This part closes the gear chamber of a small steering servo and mounts it in a car. Datum: middle gear axis x = 0, seam under the ears z = 0.

- Chassis: two 2 to 2.5 mm screws with washers at x = ±17.25, bearing at z = 0.
- Case below: 28 × 13 mm, with locating lips 25.96 × 10.96 mm outside and 0.6 mm high. Four 1.4 mm self-tapping screws come up at (±12.3, ±4.8), to z = 4.9.
- Output gear at x = −7: 6 mm journal up to z = 10.5, 49 N sideways; wheel 10.5 mm across, top z = 8.85. A tab 38° wide, 5.1 mm in radius, rises to z = 9.4 on the side away from x = 0. It must stop at ±90° under 0.3 N·m.
- Middle pin: 1.2 mm, top z = 10.1, 60 N. Its gear is 5.2 mm across up to z = 8.85. Wheels on both pins: 10.5 mm across, below z = 4.8.
- Outer pin: 0.9 mm at x = 6.475, top z = 6.05, 17 N. Its gear ends at z = 4.95.
- 300,000 a year.

Two gear pins and the output shaft must line up, so one core forms both sockets and the journal in a single glass-filled nylon moulding. Walls are 1 mm; the high roof is 0.9 mm, and a raised ring brings it to 1 mm round the journal.

The roof follows the gears: high over the output, low over the outer pin, with an 8 mm round boss over the middle gear. The middle pin's socket ends at z = 10.2, which would leave 0.3 mm under the boss's top at 10.5. A domed nub adds 0.4 mm there.

The journal bore is 6.06 mm, and the 1 mm roof gives 49 / (6 × 1) = 8 MPa on it. A 142° rib stands 0.05 mm above the wheel and limits its lift. The rib's ends run outward as stops, and 360 − 142 − 38 leaves the tab its 180° of travel.

Pilots of 1.15 mm let the case screws form their own threads. The ears are 1.8 mm thick, with 4.2 mm holes that leave adjustment under the washers.

CAD program (build123d, mm):

```python
"""Top cover."""

from collections import namedtuple
from math import radians, tan
from build123d import *

LENGTH = 28
WIDTH = 13
EDGE_R = 0.3
WALL, DRAFT, RIB, ROOT_R, LEAD_IN = 1.0, 0.5, 0.8, 0.3, 0.3
SCREW_X = 12.3
SCREW_Y = 4.8
SCREW_POINT_L, SCREW_POINT_D = 1.1, 0.3
SCREW_CLEAR, SCREW_PILOT, PILOT_DEPTH, SCREW_BOSS_R = 1.7, 1.15, 5.45, 1.65
BOSS_L, BOSS_W = LENGTH - 2 * (SCREW_X - SCREW_BOSS_R), WIDTH - 2 * (SCREW_Y - SCREW_BOSS_R)  # a screw boss is a quarter of this
EAR_SPAN, EAR_T, EAR_R, EAR_EDGE_R = 40, 1.8, 0.8, 0.2
EAR_PITCH, EAR_HOLE, EAR_SLOT = 34.5, 4.2, 1.8
HIGH_STEP, LOW_STEP, STEP_CHAMFER = 10.4, 7.5, 0.8
SLOPE_X, SLOPE_END = 4.5, 5.2
PAD_W, PAD_X, PAD_FOOT_X = 11.4, 12, 13.2
LABEL_X, LABEL_W, LABEL_DEPTH, LABEL_R = 4.3, 10.4, 0.2, 0.6
DIMPLE_X, DIMPLE_D, DIMPLE_DEPTH = 7.9, 1.8, 0.3
TOWER_D, RING_D, RING_H, NUB_D, NUB_H = 8, 8.4, 0.1, 2.4, 0.4
TOP = HIGH_STEP + RING_H
ROOF, LOW_ROOF = TOP - WALL, LOW_STEP - LABEL_DEPTH - WALL
Teeth = namedtuple("Teeth", "module count shift tip foot")
PINION_2, WHEEL_3 = Teeth(0.35, 8, 0.15, 1.82, 1.32), Teeth(0.35, 29, -0.15, 5.26, 4.8)
PINION_3, WHEEL_4 = Teeth(0.5, 8, 0.15, 2.6, 1.88), Teeth(0.5, 20, -0.15, 5.26, 4.63)
OUTER_X = WHEEL_3.module * (PINION_2.count + WHEEL_3.count) / 2  # the sum of the two pitch radii
OUTPUT_X = -WHEEL_4.module * (PINION_3.count + WHEEL_4.count) / 2
FACE_1, FACE_2, FACE_3, FACE_4 = 0.8, 1.1, 2.3, 3.9
GAP, STACK_GAP, END_PLAY = 0.2, 0.3, 0.05  # the stack gap lies where the end plays of three gears add up
SOCKET_PLAY = 0.01
DECK = -1.0
UNDER_DECK = DECK - WALL
LEVEL_1 = DECK  # the lowest gear starts level with the deck of the case below
BRIDGE_UNDER = LEVEL_1 + FACE_1 + GAP + END_PLAY
BRIDGE_TOP = BRIDGE_UNDER + RIB
LEVEL_2 = BRIDGE_TOP + GAP
LEVEL_3 = LEVEL_2 + FACE_2 + STACK_GAP
LEVEL_4 = LEVEL_3 + FACE_3 + GAP
THRUST = LEVEL_4 + FACE_4 + END_PLAY
MIDDLE_PIN_D, MIDDLE_PIN_L, OUTER_PIN_D, OUTER_PIN_L, PIN_CHAMFER = 1.2, 11.7, 0.9, 5.6, 0.1
SOCKET_D = 2.8
PIN_FLOOR = 0.4
PIN_LEAD_IN = 0.15
MIDDLE_PIN_Z, OUTER_PIN_Z = UNDER_DECK + PIN_FLOOR, BRIDGE_UNDER + PIN_FLOOR
JOURNAL_D, JOURNAL_PLAY = 6, 0.06  # upper bearing, in the top cover
TRAVEL = 90
TAB_ANGLE = 38
THRUST_R, STOP_R, STOP_ANGLE = 4.0, 6.6, 14  # thrust rib and the stops at its ends
ON_BASE = (Align.CENTER, Align.CENTER, Align.MIN)
HANGING = (Align.CENTER, Align.CENTER, Align.MAX)
CORNERS = [(sx * LENGTH / 2, sy * WIDTH / 2) for sx in (1, -1) for sy in (1, -1)]
SCREWS = [(sx * SCREW_X, sy * SCREW_Y) for sx in (1, -1) for sy in (1, -1)]


def level(z):
    return Plane.XY.offset(z)


def from_below(x, y, z):
    """Where a hole enters a face that looks down."""
    return Location((x, y, z), (180, 0, 0))


def sector(radius, angle, heading=0):
    with BuildSketch() as wedge:
        with BuildLine():
            rim = CenterArc((0, 0), radius, heading - angle / 2, angle)
            Polyline(rim @ 1, (0, 0), rim @ 0)
        make_face()
    return wedge.sketch


def drafted_block(length, width, radius, root, tip):
    """Has its full size at z = root, and narrows by the draft toward z = tip."""
    with BuildPart() as block:
        with BuildSketch(level(root)):
            if radius:
                RectangleRounded(length, width, radius)
            else:
                Rectangle(length, width)
        extrude(amount=tip - root)
        draft(block.faces().filter_by(Axis.Z, reverse=True), Plane((0, 0, root), z_dir=(0, 0, tip - root)), DRAFT)
    return block.part


def drafted_pin(diameter, root, tip):
    with BuildPart() as pin:
        with BuildSketch(Plane.XZ):
            Polygon((0, root), (diameter / 2, root), (diameter / 2 - abs(tip - root) * tan(radians(DRAFT)), tip), (0, tip), align=None)
        revolve(axis=Axis.Z)
    return pin.part


def room(mouth, floor, wall=WALL):
    """Inside of a shell from its mouth to its floor, round the four screw bosses."""
    boss = drafted_block(BOSS_L, BOSS_W, SCREW_BOSS_R, floor, mouth)
    with BuildPart() as inside:
        add(drafted_block(LENGTH - 2 * wall, WIDTH - 2 * wall, 0, mouth, floor))
        with Locations(*CORNERS):
            add(boss, mode=Mode.SUBTRACT)
        fillet(inside.edges().group_by(Axis.Z)[0 if floor < mouth else -1], ROOT_R)
    return inside.part


def screw_pilot():
    """From z = 0 up: a lead-in, the hole in which the screw forms its thread, and room for its point."""
    with BuildPart() as pilot:
        with BuildSketch(Plane.XZ):
            Polygon((0, 0), (SCREW_CLEAR / 2, 0), (SCREW_PILOT / 2, LEAD_IN), (SCREW_PILOT / 2, PILOT_DEPTH - SCREW_POINT_L), (SCREW_POINT_D / 2, PILOT_DEPTH), (0, PILOT_DEPTH), align=None)
        revolve(axis=Axis.Z)
    return pilot.part


def cover_block():
    """The top cover with its steps, pad and boss, before it is hollowed."""
    with BuildPart() as block:
        with BuildSketch():
            Rectangle(LENGTH, WIDTH)
        extrude(amount=HIGH_STEP, taper=DRAFT)
        with BuildSketch(Plane.XZ):  # low step and its sloping flanks
            Polygon((0, LOW_STEP), (SLOPE_X, LOW_STEP), (LENGTH / 2, SLOPE_END), (LENGTH / 2, TOP), (0, TOP), align=None)
        extrude(amount=WIDTH, both=True, mode=Mode.SUBTRACT)
        chamfer(block.edges().group_by(Axis.Z)[-1], STEP_CHAMFER)
        fillet([edge for edge in block.edges() if abs(edge.center().X) > SLOPE_X and abs(edge.center().Y) > SCREW_Y and abs(edge.tangent_at().Z) > 0.9], EDGE_R)
        with BuildSketch(Plane.XZ):  # pad with its bevel
            Polygon((SLOPE_X, LOW_STEP), (SLOPE_X, EAR_T), (PAD_FOOT_X, EAR_T), (PAD_FOOT_X, SLOPE_END), (PAD_X, LOW_STEP), align=None)
        extrude(amount=PAD_W / 2, both=True)
        with BuildSketch(Plane.XZ):  # round boss
            Polygon((0, EAR_T), (TOWER_D / 2, EAR_T), (TOWER_D / 2, TOP - STEP_CHAMFER), (TOWER_D / 2 - STEP_CHAMFER, TOP), (0, TOP), align=None)
        revolve(axis=Axis.Z)
        with Locations((OUTPUT_X, 0, HIGH_STEP)):
            Cylinder(RING_D / 2, RING_H, align=ON_BASE)
        with BuildSketch(Plane.XZ):  # domed nub
            with BuildLine():
                dome = TangentArc((0, TOP + NUB_H), (NUB_D / 2, TOP), tangent=(1, 0))
                Polyline(dome @ 1, (0, TOP), dome @ 0)
            make_face()
        revolve(axis=Axis.Z)
    return block.part


def gear_chamber():
    """Inside of the top cover, which follows its steps one wall further in"""
    with BuildPart() as chamber:
        add(room(0, ROOF))
        with BuildSketch(Plane.XZ):
            Polygon((-WALL, LOW_ROOF), (SLOPE_X, LOW_ROOF), (LENGTH / 2, SLOPE_END - WALL), (LENGTH / 2, TOP), (-WALL, TOP), align=None)
        extrude(amount=WIDTH, both=True, mode=Mode.SUBTRACT)
        with BuildSketch(Plane.XZ):
            Polygon((SLOPE_X, LOW_ROOF), (SLOPE_X, EAR_T), (PAD_FOOT_X - WALL, EAR_T), (PAD_FOOT_X - WALL, SLOPE_END - WALL), (PAD_X - WALL, LOW_ROOF), align=None)
        extrude(amount=SCREW_Y - SCREW_BOSS_R - GAP, both=True)
        with BuildSketch(level(LEVEL_4)):
            Circle(TOWER_D / 2 - WALL)
        extrude(amount=ROOF - LEVEL_4, taper=DRAFT)
    return chamber.part


with BuildPart() as cover:
    with BuildSketch():  # ears
        RectangleRounded(EAR_SPAN, WIDTH, EAR_R)
    extrude(amount=EAR_T, taper=DRAFT)
    fillet(cover.edges().group_by(Axis.Z)[-1], EAR_EDGE_R)
    with BuildSketch():
        with GridLocations(EAR_PITCH, 0, 2, 1):
            Circle(EAR_HOLE / 2)
        with GridLocations(EAR_SPAN, 0, 2, 1):
            Rectangle(EAR_SPAN - EAR_PITCH, EAR_SLOT)
        with GridLocations(EAR_SPAN, EAR_SLOT, 2, 2):  # mouths of the slots
            RegularPolygon(EDGE_R, 4)
    extrude(amount=EAR_T, mode=Mode.SUBTRACT)
    add(cover_block())
    with BuildSketch(level(LOW_STEP)):  # label recess
        with Locations((LABEL_X, 0)):
            RectangleRounded(LENGTH / 2, LABEL_W, LABEL_R, align=(Align.MIN, Align.CENTER))
    extrude(amount=-LABEL_DEPTH, mode=Mode.SUBTRACT)
    with Locations((DIMPLE_X, 0, LOW_STEP - LABEL_DEPTH)):
        Cone(DIMPLE_D / 2 - DIMPLE_DEPTH, DIMPLE_D / 2, DIMPLE_DEPTH, align=HANGING, mode=Mode.SUBTRACT)
    add(gear_chamber(), mode=Mode.SUBTRACT)
    rib_angle = 360 - 2 * TRAVEL - TAB_ANGLE
    with BuildSketch(level(THRUST)):  # thrust rib
        with Locations((OUTPUT_X, 0)):
            add(sector(THRUST_R, rib_angle))
    extrude(amount=ROOF - THRUST)
    with BuildSketch(level(ROOF)):  # its ends run out to the walls as stops, clear of the teeth
        with Locations((OUTPUT_X, 0)):
            add([sector(STOP_R, STOP_ANGLE, side * (rib_angle - STOP_ANGLE) / 2) for side in (1, -1)])
    extrude(amount=THRUST + END_PLAY - ROOF)
    for x, foot, roof, pin_d, pin_end in (  # pin sockets
        (0, THRUST, ROOF, MIDDLE_PIN_D, MIDDLE_PIN_Z + MIDDLE_PIN_L),
        (OUTER_X, LEVEL_4 + END_PLAY, LOW_ROOF, OUTER_PIN_D, OUTER_PIN_Z + OUTER_PIN_L),
    ):
        with Locations((x, 0, foot)):
            Cylinder(SOCKET_D / 2, roof - foot, align=ON_BASE)
        with Locations(from_below(x, 0, foot)):
            CounterSinkHole((pin_d + SOCKET_PLAY) / 2, pin_d / 2 + PIN_LEAD_IN, pin_end + PIN_CHAMFER - foot, 90)
    with Locations((OUTPUT_X, 0, TOP)):
        Hole((JOURNAL_D + JOURNAL_PLAY) / 2, TOP - LEVEL_4)
    with Locations(*SCREWS):
        add(screw_pilot(), mode=Mode.SUBTRACT)
    with Locations(*[(x, y) for x, y in SCREWS if x < 0]):  # the tall bosses are cored up to the roof
        add(drafted_pin(SCREW_PILOT, PILOT_DEPTH - SCREW_POINT_L, ROOF - ROOT_R), mode=Mode.SUBTRACT)

result = cover.part
```
